A carrier's front bumper is two tube hoops, and each of their four ends needs a lug to hold it to the machine. Hire customers will bend bumpers, so they must come off easily.

From the axis of the upright M8 bolt: the hoop's end is a flat 24 mm disc, 16 mm ahead, with its centre 36 mm outboard. The lug rests on a flat seat around the bolt, and the disc's centre is level with the lug's mid-thickness. Left and right ends mirror each other.

Worst case is the laden machine, 730 kg, driven into a wall at 0.9 m/s and stopped within 50 mm. 1,200 a year.

Stopping 730 kg from 0.9 m/s in 50 mm takes about 5.9 kN, or 1.5 kN on each lug. It acts 36 mm to the side of the bolt, so the lug bends in its own plane by 53 N m. A single bolt is a pivot and holds little of that, so the hoop must take it through the weld on its disc. There the lug is 23 mm wide. In 4 mm plate that gives about 151 MPa from bending and 16 MPa from the push itself, 167 MPa together, well within S355. Even if the bolt's grip held it all, the lug, 28 mm wide across the bolt hole, would see only about 120 MPa there.

The front edge is straight and meets the disc over 23 mm for the weld. Behind it the outline tapers to a rounded end around the bolt.

The hole is 10 mm for an M8 bolt, which takes up the error of a bent and welded bumper. The lug is flat, so the same laser-cut blank, turned over, serves the other side.

The part in FreeCAD (millimetres):

```python
"""Bumper tab."""

import math

import FreeCAD as App
import Part
from FreeCAD import Vector

PLATE_T = 4
BUMPER_Y = 418
BUMPER_BOLT_Y = 382
TAB_AHEAD = 19
TAB_W = 22
HOOP_CAP_T = 3
CLEAR = {3: 3.2, 4: 4.5, 6: 6.6, 8: 9, 10: 11, 12: 13}


def outline(corners):
    """A face through corners (x, y) or (x, y, radius)."""
    points = [Vector(c[0], c[1], 0) for c in corners]
    runs = []
    for i, corner in enumerate(points):
        if len(corners[i]) == 2:
            runs.append([corner])
            continue
        radius = corners[i][2]
        back = (points[i - 1] - corner).normalize()
        ahead = (points[(i + 1) % len(points)] - corner).normalize()
        half = back.getAngle(ahead) / 2
        setback = radius / math.tan(half)
        middle = (back + ahead).normalize() * (radius / math.sin(half) - radius)
        runs.append([corner + back * setback, corner + middle, corner + ahead * setback])

    edges = []
    for i, run in enumerate(runs):
        edges.append(Part.LineSegment(runs[i - 1][-1], run[0]).toShape())
        if len(run) == 3:
            edges.append(Part.Arc(*run).toShape())
    return Part.Face(Part.Wire(edges))


out, tip = BUMPER_Y - BUMPER_BOLT_Y + TAB_W / 2, TAB_AHEAD - HOOP_CAP_T
face = outline([(-12, -12, 10), (tip, -12, 10), (tip, out), (4, out, 8), (-12, 12, 20)])
tab = face.translated(Vector(0, 0, -PLATE_T / 2)).extrude(Vector(0, 0, PLATE_T))
tab = tab.cut(Part.makeCylinder(CLEAR[8] / 2 + 0.5, PLATE_T + 2, Vector(0, 0, -PLATE_T / 2 - 1)))

result = tab
Part.show(result)
```
